In a vibratory feeder, brackets 40 × 17 × 14 mm slide clockwise along an outer wall and out over the bowl's rim. At this short piece of track they must become a single row lying along the wall; extra ones should drop off inward.

Datum: the wall's upright axis, with heights above the bench.
- Wall: inner face at radius 231 mm.
- The incoming track ends at 76°. Its top is at 376.1 mm by the wall and 379.1 at radius 207.
- A ramp 9.5 mm wide takes over at 51.5°, centred on radius 218, its top at 373.4 mm.
- The bowl's rim passes beneath and will be notched to suit.
- Brackets must never meet an upward step.
- It shakes at about 100 Hz with the bowl.
- Yearly need: 120.

One row takes 17 mm and two take 34. A width of 25 mm carries the first row fully and leaves the second with 8 of its 17 mm supported, so a push from the file can drop it inward. It is close to balance, and I would test it with real brackets.

The strip falls toward the wall at 17°, which slides the row against it. With its outer edge at 370 mm, the incoming brackets step down 6 mm at the wall and about 2 at the inner edge. At radius 218 the surface is at 374.0, still 0.6 above the ramp.

There is no climb along the feed, so the piece is a plain part of a cone, 24.5° long. That can be rolled on edge from 1.9 mm stainless 304 strip with no forming tool, and it resists the brackets' wear.

The model, in CadQuery:

```python
"""Outlet neck. One part wide, so a second row tips back into the bowl; its steep bank lines the file up along the flare wall.

Drawn about the wall's axis. The upper outer edge is at z = 0, which is 370 mm above the bench; the incoming end is on +x, which is the brief's 76°."""

import cadquery as cq

SHEET = 1.9
ROOT_GAP = 0.05
WALL_IN = 197.1
WALL_R = WALL_IN + SHEET
OUTLET_END = 76
FLARE_OFFSET = 32
FLARE_IN = WALL_R + FLARE_OFFSET
NECK_END, NECK_W, NECK_BANK = 51.5, 25, 17

result = (
    cq.Workplane("XZ")
    .moveTo(FLARE_IN - ROOT_GAP, 0)
    .polarLine(NECK_W, 180 - NECK_BANK)
    .polarLine(SHEET, 270 - NECK_BANK)
    .polarLine(NECK_W, -NECK_BANK)
    .close()
    .revolve(OUTLET_END - NECK_END, (0, 0, 0), (0, -1, 0))
)
```
